Needed: the fixed half of a folding drone's right rear hinge, 150,000 a year. The hinge axis is nearly level. Datum: on the axis, 0.3 outside the body's face, z along the axis toward the arm, x level toward the tail, mm.
- The open arm reaches out toward +x, and folds down through 160 degrees. It turns on a 6.2 bore, outside 9.3, from z 0.1. Opposite the arm, the barrel has a notch for a stop, 210 degrees wide and up to z 2.05.
- It meets a spring-loaded cam 5.9 across, with two opposite crests at z 2 at either end of travel and flanks that rise 2 in 90 degrees. With the arm open, the crests stand square to x.
- A 3 mm pin screws in: shoulder at z -0.6, then M2 x 2.5.
- The body is plastic, open from above until its cover goes on. Two upright 1.4 screws stand at x ±3.7, z -3; upright is 3.9 degrees off square to the axis.
- A hard landing puts 920 N mm about the axis onto the open stop, and 560 N mm across it.

920 N mm has to pass from a small stop into a plastic body, so the outline matters more than the screws. The back is a U-shaped flange, 1.4 mm thick and as wide as the barrel. It drops into a matching saddle from above, and its straight sides can't turn there. Two ears behind it take the screws. Their tops are cut level, so that the heads sit flat although the axis dips.

An aluminium die casting gives the flange, the stop and the cam in one piece; the M2 thread is tapped in a boss that reaches 3.4 mm behind the flange's face.

The stop is 50 degrees wide and 1.9 mm high. The hub beside it is 6.1 mm across and ends in two helical crests, placed to meet the sliding cam's at 80 degrees, halfway. From there the spring drives the arm either way.

The part in CadQuery (millimetres):

```python
"""Right rear hinge base. It is drawn as the left one, with y up, and then mirrored: in the result -y is up."""

import math
import cadquery as cq

REAR_FOLD = 160
REAR_DIP = 3.9  # the rear hinge's axis: degrees below level
PIN_D = 3
BARREL_D = 9.3
JOURNAL_D = 6.1
CAM_D = 5.9
CAM_RISE = 2
CAM_CREST = 0.04
CAM_REST = 2
KEY_CLOCK = 90
STOP_ANGLE, STOP_H = 50, 1.9
PIN_SHOULDER = -0.6
REAR_BOSS = 3.4
RELIEF = 0.45  # a counterbore under each shoulder screw takes its thread's run-out
FLANGE_T = 1.4
FLANGE_TOP = 5.1
REAR_EARS, EAR_T, EAR_TOP = [(-3.7, 3), (3.7, 3)], 1.2, 1.4
SMALL = (1.1, 1.6, 3.1)


def sin(degrees):
    return math.sin(math.radians(degrees))


def cos(degrees):
    return math.cos(math.radians(degrees))


def tan(degrees):
    return math.tan(math.radians(degrees))


def hole(z0, z1, d):
    return cq.Workplane("XY", origin=(0, 0, z0)).circle(d / 2).extrude(z1 - z0)


def toward(corner, other, reach):
    """Where the blend of a corner meets the side that leads to the other corner."""
    dx, dy = other[0] - corner[0], other[1] - corner[1]
    part = 0.48 * reach / math.hypot(reach, 0.48 * math.hypot(dx, dy))
    return corner[0] + dx * part, corner[1] + dy * part


def ramps(valley, rise):
    """What is cut from a hub to leave a cam: four helical flanks, with the crests on the x axis."""
    def section(angle):
        z, clear = valley + rise * abs(1 - angle % 180 / 90), valley + 1.5 * rise
        points = [(1, 0, z), (JOURNAL_D, 0, z), (JOURNAL_D, 0, clear), (1, 0, clear)]
        wire = cq.Wire.makePolygon([cq.Vector(*p) for p in points], close=True)
        return wire.rotate(cq.Vector(0, 0, 0), cq.Vector(0, 0, 1), angle)

    return [cq.Solid.makeLoft([section(start + 15 * k) for k in range(7)]) for start in range(0, 360, 90)]


# The cams repeat at 180 degrees, so they are as far from nesting when open as when folded.
valley = CAM_REST - CAM_RISE * (180 - REAR_FOLD) / 180
crest = valley + CAM_RISE - CAM_CREST

# The hub with the fixed cam
base = cq.Workplane(obj=cq.Solid.makeCone(JOURNAL_D / 2, JOURNAL_D / 2 - crest * tan(0.5), crest))
for flank in ramps(valley, CAM_RISE):
    base = base.cut(cq.Workplane(obj=flank).rotate((0, 0, 0), (0, 0, 1), KEY_CLOCK - REAR_FOLD / 2))

# The stop; the notch in a left barrel lies opposite the arm.
r0, r1 = CAM_D / 2 + 0.06, BARREL_D / 2 - 0.1
stop = (
    cq.Workplane("XZ")
    .polyline([(r0, -0.3), (r1, -0.3), (r1, STOP_H), (r0, STOP_H)])
    .close()
    .revolve(STOP_ANGLE, (0, 0, 0), (0, 1, 0))
    .rotate((0, 0, 0), (0, 0, 1), 180 - (REAR_FOLD + STOP_ANGLE) / 2)
)

# A U in the rear hinge's coordinates, open toward the top cover.
r = BARREL_D / 2
lean = 2  # degrees
x, y = r * cos(lean), -r * sin(lean)
end = x + (FLANGE_TOP - y) * tan(lean)
flange = (
    cq.Workplane("XY")
    .moveTo(x, y)
    .threePointArc((0, -r), (-x, y))
    .lineTo(-end, FLANGE_TOP)
    .lineTo(end, FLANGE_TOP)
    .close()
    .extrude(-FLANGE_T)
)

boss_h = REAR_BOSS - 1
boss = cq.Workplane(
    obj=cq.Solid.makeCone(1.9 + boss_h * tan(2), 1.9, boss_h, cq.Vector(0, 0, -1), cq.Vector(0, 0, -1))
)

# The ears, blended at their lower corners and cut off level at the top
a, b, c, d = (1.6, -1), (5.4, -1), (5.3, -4.7), (2.1, -4.7)
above = (
    cq.Workplane("XY", origin=(0, 0, EAR_TOP))
    .box(18, 18, 9 - EAR_TOP, centered=(True, True, False))
    .rotate((0, 0, 0), (1, 0, 0), -90 - REAR_DIP)
)
ear = (
    cq.Workplane("XZ", origin=(0, 2, 0))
    .moveTo(*a)
    .lineTo(*b)
    .lineTo(*toward(c, b, 2))
    .bezier([c, toward(c, d, 2)], includeCurrent=True)
    .lineTo(*toward(d, c, 2))
    .bezier([d, toward(d, a, 2)], includeCurrent=True)
    .close()
    .extrude(2 + EAR_T / 2)
    .cut(above)
)

base = base.union(stop).union(flange).union(boss).union(ear).union(ear.mirror("YZ"))

# The pin's seat and thread, and the screw holes
ear_holes = (
    cq.Workplane("XZ", origin=(0, 2, 0))
    .pushPoints([(x, -y) for x, y in REAR_EARS])
    .circle((SMALL[1] + 0.1) / 2)
    .extrude(3)
)
base = (
    base.cut(hole(PIN_SHOULDER, 5, PIN_D + 0.04))
    .cut(hole(PIN_SHOULDER - RELIEF, 1, 2.1))
    .cut(hole(-7, 1, 2))
    .cut(ear_holes)
)

result = base.mirror("XZ")
```
